Each side rail of a reclining chair's back ends in a hinge, by which it turns on the seat. This piece is the back's half. Datum: the hinge axis.

- Rail: 25 × 24 mm, ending square 25 mm from the axis. Its free bore is 13 mm high and 20 wide, centred 4 mm behind the rail's centreline, because a cloth channel takes the rest. A 4.5 mm hole is in the inner side wall, 13 mm from the end.
- Seat's half: a blade 15.6 mm thick, with a radius of 16.8 mm.
- Hinge pin: sleeve nut 8 mm in diameter and 30 long, with an M6 bolt whose first 2 mm have no thread. Both heads must seat firmly without pinching the blade.
- Load: 400 N in any direction in the plane of the motion.
- Outdoors, fitted after the rail is coated.
- 40,000 a year, for both sides.

The seat's half is a blade, so this half is a fork: a 16.4 mm slot leaves 0.4 mm on each side, between cheeks of 3.8 mm. Its outline continues the rail and swells to a knuckle of 17 mm radius.

The bolt jams on its unthreaded neck if the work is less than 32 mm thick. Round bosses therefore bring the fork to 32.5 mm over the pin, so that both heads seat on them and the blade stays free. The bore is 8.2 mm.

The spigot is 12.6 × 19.6 mm and 35 long, with 0.2 mm of room all round. At its mouth 400 N × 25 mm is 10 Nm, about 23 MPa on the hollow section, which PA6-GF30 carries well. A blind rivet through the inner wall holds it; the hollow leaves 3.3 mm of plastic under the tube wall there, which suits the rivet's grip.

Slot and spigot are hollowed in line, so one side core forms both in the mould.

The model, in CadQuery:

```python
"""Back fork."""

from math import radians, sqrt, tan
import cadquery as cq

WALL = 2
TUBE_R = 3
RAIL_W = 24
RAIL_H = 25
BACK_NECK = 25
CHANNEL_D = 7
CHANNEL_Y = 7.5
CHANNEL_WALL = 1.5
SEAT_KNUCKLE = 17
EDGE_R = 2
DRAFT = 1
SLIDE_DRAFT = 0.6
SHELL = 3.5
FORK_GAP = 16.4
BOSS_R = 6.5
SPIGOT_L, SPIGOT_PLAY, RIVET_AT = 35, 0.4, 13
RIVET_HOLE = 4.2
RIVET_GRIP = 5.5
PLAY = 0.2
SLEEVE_D = 8
BOSS_W = 32.5  # over a fork's bosses: the sleeve nut ends short of the bolt's plain neck, and both heads seat on them
BORE_TOP, BORE_BOTTOM = CHANNEL_Y - CHANNEL_D / 2 - CHANNEL_WALL, WALL - RAIL_H / 2
BORE_W, BORE_H, BORE_Y = RAIL_W - 2 * WALL, BORE_TOP - BORE_BOTTOM, (BORE_TOP + BORE_BOTTOM) / 2


def slide_core(outline, gap=FORK_GAP, reach=100):
    """The room between two cheeks; it widens toward +X, the way its slide leaves."""
    narrow, wide = (gap / 2 + s * reach * tan(radians(SLIDE_DRAFT)) for s in (-1, 1))
    wedge = (
        cq.Workplane("XZ")
        .polyline([(-reach, -narrow), (reach, -wide), (reach, wide), (-reach, narrow)])
        .close()
        .extrude(reach, both=True)
    )
    return cq.Workplane("XY").placeSketch(outline).extrude(FORK_GAP, both=True).intersect(wedge)


def spigot(depth, width, play=SPIGOT_PLAY):
    """A plug along -X for a tube's bore."""
    profile = cq.Sketch().rect(SPIGOT_L + 1, depth - play).vertices("<X").fillet(EDGE_R)
    return (
        cq.Workplane("XY", origin=(-BACK_NECK - (SPIGOT_L - 1) / 2, BORE_Y, 0))
        .placeSketch(profile)
        .extrude((width - play) / 2, taper=DRAFT)
        .faces(">Z").edges("not >X").fillet(1.2)
        .mirror("XY", union=True)
    )


def forked(body, core):
    """Opens a knuckle into two cheeks; their bosses hold the bolt heads clear of them, so that covers can snap on under the heads."""
    bosses = cq.Workplane("XY").circle(BOSS_R).extrude(BOSS_W / 2, taper=DRAFT).mirror("XY", union=True)
    sleeve = cq.Workplane("XY").circle((SLEEVE_D + PLAY) / 2).extrude(BOSS_W / 2, both=True)
    return body.union(bosses).cut(core).cut(sleeve)


def back_fork_core():
    collar, inside = SHELL - BACK_NECK, RAIL_H / 2 - SHELL
    half = [(collar, inside - 0.2), (-15.3, inside), (-6, 20), (60, 21)]
    points = [(x, -y) for x, y in half] + half[::-1]
    room = slide_core(cq.Sketch().polygon(points + points[:1]).vertices("<X").fillet(1.5))
    pocket = (
        cq.Workplane("XY")
        .placeSketch(
            cq.Sketch().rect(RAIL_W - 2 * RIVET_GRIP + 2 * PLAY, BORE_H - 5).vertices().fillet(1.5)
        )
        .extrude(SPIGOT_L + 3, taper=SLIDE_DRAFT)
        .rotate((0, 0, 0), (0, 1, 0), -90)
        .translate((collar + 2, BORE_Y, 0))
    )
    return room.union(pocket)


# The neck runs into the knuckle through tangent arcs of TUBE_R
blend_y = RAIL_H / 2 + TUBE_R
blend_x = -sqrt((SEAT_KNUCKLE + TUBE_R) ** 2 - blend_y**2)
ratio = SEAT_KNUCKLE / (SEAT_KNUCKLE + TUBE_R)
fork = (
    cq.Workplane("XY")
    .moveTo(-BACK_NECK, -RAIL_H / 2)
    .lineTo(blend_x, -RAIL_H / 2)
    .tangentArcPoint((blend_x * ratio, -blend_y * ratio), relative=False)
    .threePointArc((SEAT_KNUCKLE, 0), (blend_x * ratio, blend_y * ratio))
    .tangentArcPoint((blend_x, RAIL_H / 2), relative=False)
    .lineTo(-BACK_NECK, RAIL_H / 2)
    .close()
    .extrude(RAIL_W / 2, taper=DRAFT)
    .faces(">Z").edges("not <X").fillet(EDGE_R)
    .mirror("XY", union=True)
)
rivet = (
    cq.Workplane("XY", origin=(-BACK_NECK - RIVET_AT, BORE_Y, 0))
    .circle(RIVET_HOLE / 2)
    .extrude(RAIL_W / 2, both=True)
)
fork = fork.union(spigot(BORE_H, BORE_W)).cut(rivet)

result = forked(fork, back_fork_core())
```
